Bomb squads need to pick up both pipes and parcels. Design one finger of the robot's gripper; two alike face each other, 60 a year.

Zero is the finger's pivot, with y pointing forward and x away from its partner. The pivot is a 6 mm pin in a fork 22.4 wide, 11 from the gripper's middle plane. A pair of links, 13.9 apart inside, pushes on a 5 mm pin that lies 22 from the pivot, 17° forward of x when shut. The finger swings out by 32°.

The tips must open to 200 or more, meet when shut, and stand flat on a box of about 150. The links give 23 N m when shut and 32 N m wide open, and up to 51 N m when the motor stalls. Crews also want to screw a hook or blade to a finger. Expect mud and knocks, and keep it light: it hangs at the end of a long arm.

I mill it from 25 mm 7075-T6 plate, which is light and doesn't bruise easily, and face both sides to bring it to 22 mm, since rolled plate can vary by more than the 0.4 mm of play in the fork. It reaches 225 mm from the pivot, which opens the tips to 241 mm.

The inner face leans outward to a knee at 145 mm, then back in by 19° to the tip. Two knees make a vee round a pipe. When a finger has swung out by 19° its jaw is parallel to its partner's, and the gap is then 147 mm, the size of the box. The face leaves room for 2 mm rubber pads at jaw and knee, and seven shallow grooves below the knee give bite.

The lug for the links is thinned to 13.6 mm, so they fit beside it inside the fork. Both pivots are reamed 0.03 mm over their pins.

At stall, 51 N m is 227 N at the tip. At the inmost groove that makes 227 × 182 / 678 = 61 MPa. Two M4 threads in the jaw, 52 and 70 mm behind the tip, take the tool.

The part in FreeCAD (millimetres):

```python
"""Finger."""

import math
import FreeCAD as App
import Part
from FreeCAD import Vector

REAMED = 0.03  # clearance of a small reamed hole
PITCH = {3: 0.5, 4: 0.7, 5: 0.8, 6: 1.0, 8: 1.25, 10: 1.5, 12: 1.5}  # ISO 261
Z = Vector(0, 0, 1)


def polar(r, angle):
    return Vector(r * math.cos(math.radians(angle)), r * math.sin(math.radians(angle)), 0)


FINGER_PIVOT = (11, 350)
FINGER_LENGTH = 225
FINGER_T = 22
FINGER_PIN = 6
FINGER_LUG, LUG_ANGLE, LUG_T = 22, 17, 13.6
FINGER_KNEE, FINGER_TOE = 145, 19  # the knee is a vee for pipes; beyond it the jaws toe in, so that they stand parallel on a box of 150
LINK_W = 10
LINK_PIN = 5
PAD_T = 2
HEEL = Vector(PAD_T - FINGER_PIVOT[0], 12, 0)
FINGER_TIP = App.Placement(Vector(polar(PAD_T, FINGER_TOE).x - FINGER_PIVOT[0], FINGER_LENGTH, 0),
                           App.Rotation(Z, FINGER_TOE))
KNEE = Vector(FINGER_TIP.Base.x + (FINGER_LENGTH - FINGER_KNEE) * math.tan(math.radians(FINGER_TOE)), FINGER_KNEE, 0)
TOOL_SCREWS = [FINGER_TIP.multVec(Vector(5, y, FINGER_T / 2)) for y in (-70, -52)]  # a hook or blade can be screwed to a jaw


def drill(seats, d, top, bottom):
    """Holes along each seat's axis, between two heights above it."""
    return [Part.makeCylinder(d / 2, top - bottom, seat + Vector(0, 0, bottom)) for seat in seats]


def tap(seats, m, length):
    """Threads for a pattern: blind, with room for the tap and its drill."""
    pitch = PITCH[m]
    return (drill(seats, m, 0.5, -length - 1.6 * pitch)
            + drill(seats, round(m - pitch + 0.01, 1), -length, -length - 3.4 * pitch))


def plate(outline, t):
    """A flat outline, thickened evenly to both sides."""
    return Part.Face(outline).translated(Vector(0, 0, -t / 2)).extrude(Vector(0, 0, t))


def corners(solid, points):
    """The upright edges of a plate at the given corners of its outline."""
    return [e for e in solid.Edges if any(e.CenterOfMass.distanceToPoint(p) < 0.01 for p in points)]


def wrap(large, small, span):
    """The outline of a taut band round two circles."""
    angle = math.degrees(math.acos((large - small) / span))
    a, b = polar(large, angle), polar(small, angle)
    a2, b2 = polar(large, -angle), polar(small, -angle)
    far = Vector(span, 0, 0)
    return Part.Wire([
        Part.Arc(a, Vector(-large, 0, 0), a2).toShape(),
        Part.LineSegment(a2, far + b2).toShape(),
        Part.Arc(far + b2, Vector(span + small, 0, 0), far + b).toShape(),
        Part.LineSegment(far + b, a).toShape(),
    ])


face, back = HEEL.x, KNEE + Vector(13, 1, 0)
lug = polar(FINGER_LUG, LUG_ANGLE)

left, right, shoulder = Vector(face, 0, 0), Vector(-face, 0, 0), Vector(-face, 22, 0)
arc = Part.Arc(left, Vector(0, face, 0), right).toShape()
sides = Part.makePolygon([right, shoulder, back, FINGER_TIP.multVec(Vector(5, 0, 0)), FINGER_TIP.Base, KNEE, HEEL, left])
blade = plate(Part.Wire([arc] + sides.Edges), FINGER_T)
blade = blade.makeFillet(60, corners(blade, [back]))
# The inside corners, where a cutter leaves its radius
blade = blade.makeFillet(3.5, corners(blade, [shoulder, KNEE]))
teeth = [KNEE + (HEEL - KNEE) * (k / 13) + Vector(-2, 0, 0) for k in range(4, 11)]  # serration
blade = blade.cut(drill(teeth, 7, FINGER_T, -FINGER_T))

# The web is the blade's outline with the lug, at the thickness of the lug
large, small = -face - 0.5, LINK_W / 2 + 1
band = plate(wrap(large, small, FINGER_LUG), LUG_T).rotated(Vector(0, 0, 0), Z, LUG_ANGLE)
slab = Part.makeBox(100, 300, LUG_T, Vector(-50, -50, -LUG_T / 2))
web = blade.common(slab).fuse(band).removeSplitter()

# The band leaves the blade at its straight side above, and at its round end below
angle = math.degrees(math.acos((large - small) / FINGER_LUG))
normal = polar(1, LUG_ANGLE + angle)
above = Vector(-face, (large + face * normal.x) / normal.y, 0)
below = polar(-face, LUG_ANGLE - angle + math.degrees(math.acos(large / -face)))
web = web.makeFillet(3.5, corners(web, [above, below]))

finger = blade.fuse(web).removeSplitter()
finger = finger.cut(drill([Vector(0, 0, 0)], FINGER_PIN + REAMED, FINGER_T, -FINGER_T)
                    + drill([lug], LINK_PIN + REAMED, FINGER_T, -FINGER_T)
                    + tap(TOOL_SCREWS, 4, 10))

result = finger
Part.show(result)
```
